Under the deck of a rail car, the slewing ring of a welding column needs support between two cross ribs. This note covers the member that closes that gap on each side of the column axis.

Datum: column axis and underside of the 12 mm deck. The cross ribs' facing sides stand at ±160 mm. The ring's screws lie on a circle of 336 mm, and the support should run under it. The car's bottom pan lies 198 mm below the deck. An axle chain passes 247 mm from the axis on one side. The column tips with 14 kN m in any direction; taken on both sides of the screw circle, that is 42 kN up or down on each. All neighbours are weldable steel. Sixty a year.

At 42 kN on a span of 320 mm, a deep plate on edge is a light answer, welded along its top and both ends. It is a plain rectangle of 320 x 198 mm, laser cut from 12 mm S355, as thick as the deck it is welded to.

Taken as a beam with the load in its middle, it sees 42 kN x 320 / 4 = 3.4 kN m. With a section modulus of 78,400 mm³ that is 43 MPa. Each end passes 21 kN to a cross rib, 9 MPa in shear.

It stands 166 mm from the axis, practically under the screw circle, so the deck has little to bend. Nothing passes through it, so it has no holes.

CAD program (FreeCAD, mm):

```python
"""Ring rib, drawn flat about its own middle: x runs from cross rib to cross rib, y up to the deck's underside at y = 99, z through the thickness."""

import FreeCAD as App
import Part
from FreeCAD import Vector

CAR_T = 12
SKIRT_Z, DECK_Z = 90, 300
FRAME_H = DECK_Z - CAR_T - SKIRT_Z
RIB_SPAN = 320  # between the ribs under the slewing ring

result = Part.makeBox(RIB_SPAN, FRAME_H, CAR_T, Vector(-RIB_SPAN / 2, -FRAME_H / 2, 0))
Part.show(result)
```
